- Turns the plug of a small vacuum valve by finger and thumb, and shows by its direction whether the valve is open.
- Datum: the centre of a 5.9 mm hole that runs straight through the plug's round head, 15.5 mm across, parallel to the plug's flow passage. The head is PTFE, which stretches a little and recovers.
- The handle goes in from one side by hand and must then stay put without a separate fastener.
- Torque: up to 0.3 N·m.
- Room: the valve's housing lies 8 mm below the hole's axis, and the vessel's rim, seen from above, 26 mm from the datum.
- Dry, 0 to 41 °C, wiped with dilute ethanol.
- 10,000 a year.

A straight bar through the head gives both fingers an equal lever and points along the flow. At 40 mm long it stays 6 mm outside the rim, seen from above. For 0.3 N·m the fingers press with 7.5 N at each end, which bends the bar at the head with about 5 MPa.

Acetal is stiff and springy enough for a snap fit, and is injection moulded. The bar is 6 mm thick, a light press in the 5.9 mm hole. A 7 mm collar stops it on one side. On the other a 6.2 mm barb, tapered over 3 mm, snaps out as the collar lands. The barb is kept this low so that the PTFE can close on the bar again; it catches by only 0.1 mm a side, so its hold is to be tested.

Both ends are cored 3 mm wide, leaving a wall of about 1.5 mm and a 2 mm web in the middle.

CAD program (build123d, mm):

```python
"""Handle. Along x; the plug's head lies between its collar and its barb."""

from math import radians, tan
from build123d import *

DRAFT = 1
PIN_DRAFT = 0.5
HEAD_D = 15.5
HANDLE_D = 6
HANDLE_L = 40
HANDLE_END_R = 1.2
HANDLE_CORE_D, HANDLE_WEB = 3, 2  # cored from both ends
HANDLE_COLLAR_D, HANDLE_COLLAR_T = 7, 1.5
HANDLE_BARB_D, HANDLE_BARB_L = 6.2, 3  # snaps out behind the head as the collar lands; so low that the PTFE closes on the bar again


def lean(height, angle=DRAFT):
    return height * tan(radians(angle))


def round_corner(sketch, x, y, radius):
    """Rounds the sketch's corner that lies nearest to (x, y)."""
    fillet(sketch.vertices().sort_by_distance((x, y, 0))[0], radius)


def outline(*corners):
    """A half section to revolve; a third figure at a corner rounds it."""
    with BuildSketch() as section:
        with BuildLine():
            Polyline(*[corner[:2] for corner in corners], close=True)
        make_face()
        for corner in corners:
            if len(corner) == 3:
                round_corner(section, *corner)
    return section.sketch


def handle_cores():
    end, web = HANDLE_L / 2, HANDLE_WEB / 2
    with BuildPart() as cores:
        with BuildSketch():
            add(outline((web, 0), (web, HANDLE_CORE_D / 2 - lean(end - web, PIN_DRAFT), 0.5), (end, HANDLE_CORE_D / 2), (end, 0)))
        revolve(axis=Axis.X)
        mirror(about=Plane.YZ)
    return cores.part


end, head, r = HANDLE_L / 2, HEAD_D / 2, HANDLE_D / 2
collar_x = -head - HANDLE_COLLAR_T
with BuildPart() as handle:
    with BuildSketch():
        add(outline((-end, 0), (-end, r, HANDLE_END_R), (collar_x, r), (collar_x, HANDLE_COLLAR_D / 2), (-head, HANDLE_COLLAR_D / 2), (-head, r),
                    (head, r), (head, HANDLE_BARB_D / 2), (head + HANDLE_BARB_L, r), (end, r, HANDLE_END_R), (end, 0)))
    revolve(axis=Axis.X)
    add(handle_cores(), mode=Mode.SUBTRACT)

result = handle.part
```
